The turning side of a robot joint needs a flange between its gear and the next link. From the gear's output face, which is 85 mm across with twelve M4 threads on a 77 mm circle, the housing's 111 mm mouth ends at 6 mm and the next link's ring begins at 6.4 mm; the other way, the mouth narrows to 110 mm at 2 mm. That ring is bored 106 mm H7, 10.6 mm deep, with ten radial M4 screws 5.3 mm from its face and a slot for a 3 mm dowel. The flange also holds the motor shaft's front bearing, 37 x 7 mm and flush with the gear's face, with 1.2 mm behind it for a wave washer, and a cable tube of 14 mm outside and 12 mm bore. A 1 mm PTFE ring backed by a 2 mm O-ring seals against the mouth. Torque peaks at 150 N m, or 171 N m when the brake slips; 12,000 a year.

Gear, bearing, cable tube and next link must all run on one axis, so their seats are turned on one piece of 6061 bar.

A rim 1.5 mm high centres the gear at 85.04 mm. The bearing's seat is 8.2 mm deep: 7 for the bearing and 1.2 for the washer. Below it the cable tube drops into a 14.05 mm bore and stops on a 1 mm lip.

The outside is 110.6 mm, which runs 0.2 mm clear of the mouth. The floor of the seal's groove lies 2.8 mm from the mouth's wall, so the O-ring is squeezed by a tenth and presses the PTFE ring outward.

The spigot is 105.98 mm across and 10.2 mm long, close enough for the radial screws to close the play. An annular pocket from 44 to 92 mm takes out weight and makes room for the gear screws' heads. It leaves a 6 mm web under them and a 7 mm spigot wall for the M4 threads.

The model, in CadQuery:

```python
"""Large output flange. The gear's output face lies at z = -57, and the next link toward -z."""

import math
import cadquery as cq

LEAD_IN = 0.5
EDGE = 0.3
SLIP = 0.04  # off a pilot's diameter
SPIGOT_PLAY = 0.02  # off a coupling's spigot: about g6, in an H7 ring
BOND = 0.05  # play of a bonded seat
CLOSE = 0.02  # play of a hub or bearing that must run true
CLEARANCE = {2: 2.4, 3: 3.4, 4: 4.5, 6: 6.6, 8: 8.5}
LARGE_COUPLING = dict(spigot=106, width=10.6, screws=10, screw_z=5.3, thread=4)
RUNNING_GAP = 0.4
CLOCK_D = 3
CLOCK_Z = 2.8
LARGE_SIZES = dict(
    coupling=LARGE_COUPLING, mouth=-63, seat=-22, mouth_bore=111, cord=2,
    gear_screws=12, thread=4, brim=3.3, race=20.7,
    spline_d=85, spline_pcd=77, spline_w=10, web=6, hub_r=22, pocket_r=46,
    front=(25, 37, 7), axle_d=14, axle_bore=12)
PILOT = 1.5
WAVE_HEIGHT = 1.2
GLIDE_T = 1
SQUEEZE = 0.1
AXLE_LIP = 1


def levels(j):
    """Heights in a joint that follow from its stack of parts."""
    z = {"shoulder": j["mouth"] - RUNNING_GAP, "spigot": j["mouth"] - j["coupling"]["width"], "race": j["seat"] - j["brim"] - j["race"]}
    z["spline"] = z["race"] - 1 - j["spline_w"]
    z["o_ring"] = j["mouth"] + 1.75 * j["cord"]
    z["preload"] = z["spline"] - j["front"][2] - WAVE_HEIGHT
    return z


def corners(section):
    """A half section's points, with each (radius, height, chamfer) opened into two."""
    out = []
    for before, here, after in zip(section[-1:] + section[:-1], section, section[1:] + section[:1]):
        if len(here) == 2:
            out.append(here)
            continue
        for other in (before, after):
            share = here[2] / math.dist(here[:2], other[:2])
            out.append((here[0] + (other[0] - here[0]) * share, here[1] + (other[1] - here[1]) * share))
    return out


def annulus(bore, outside, low, high):
    return cq.Workplane("XY", origin=(0, 0, low)).circle(outside / 2).circle(bore / 2).extrude(high - low)


def radial_hole(radius, height, d, depth, degrees=0):
    """A hole's tool, from radius in toward the z axis."""
    tool = cq.Workplane("YZ", origin=(radius, 0, height)).circle(d / 2).extrude(-depth)
    return tool.rotate((0, 0, 0), (0, 0, 1), degrees)


def output_flange_section(j):
    z = levels(j)
    shoulder, end, face, preload = z["shoulder"], z["spigot"], z["spline"], z["preload"]
    spigot, rim, seat = (j["coupling"]["spigot"] - SPIGOT_PLAY) / 2, j["mouth_bore"] / 2 - 0.2, j["front"][1] / 2
    pilot, bore = (j["spline_d"] + SLIP) / 2, j["axle_bore"] / 2
    axle, axle_end = (j["axle_d"] + BOND) / 2, end + AXLE_LIP
    return [(bore, end, LEAD_IN), (spigot, end, LEAD_IN), (spigot, shoulder), (rim, shoulder), (rim, face + PILOT, LEAD_IN),
            (pilot, face + PILOT, EDGE), (pilot, face), (seat, face, EDGE), (seat, preload),
            (axle, preload, EDGE), (axle, axle_end), (bore, axle_end)]


def o_ring_groove(j):
    """Root diameter, lower and upper flank. The O-ring lies still, and presses the glide ring into the housing's mouth."""
    middle, cord = levels(j)["o_ring"], j["cord"]
    return j["mouth_bore"] - 2 * (GLIDE_T + (1 - SQUEEZE) * cord), middle - 0.7 * cord, middle + 0.7 * cord


j = LARGE_SIZES
c = j["coupling"]

z, (root, low, high) = levels(j), o_ring_groove(j)
flange = (
    cq.Workplane("XZ")
    .polyline(corners(output_flange_section(j)))
    .close()
    .revolve(360, (0, 0, 0), (0, 1, 0))
    .cut(annulus(root, j["mouth_bore"], low, high))
    .cut(annulus(2 * j["hub_r"], 2 * j["pocket_r"], z["spigot"], z["spline"] - j["web"]))
)
flange = flange.cut(
    cq.Workplane("XY", origin=(0, 0, z["spline"]))
    .polarArray(j["spline_pcd"] / 2, 0, 360, j["gear_screws"])
    .circle(CLEARANCE[j["thread"]] / 2)
    .extrude(-j["web"])
)

radius = c["spigot"] / 2
depth = radius - j["pocket_r"] + 1
for k in range(c["screws"]):
    flange = flange.cut(radial_hole(radius + 0.1, z["shoulder"] - c["screw_z"], c["thread"], depth, 360 * (k + 0.5) / c["screws"]))
flange = flange.cut(radial_hole(radius, z["shoulder"] - CLOCK_Z, CLOCK_D - CLOSE, depth))

result = flange
```
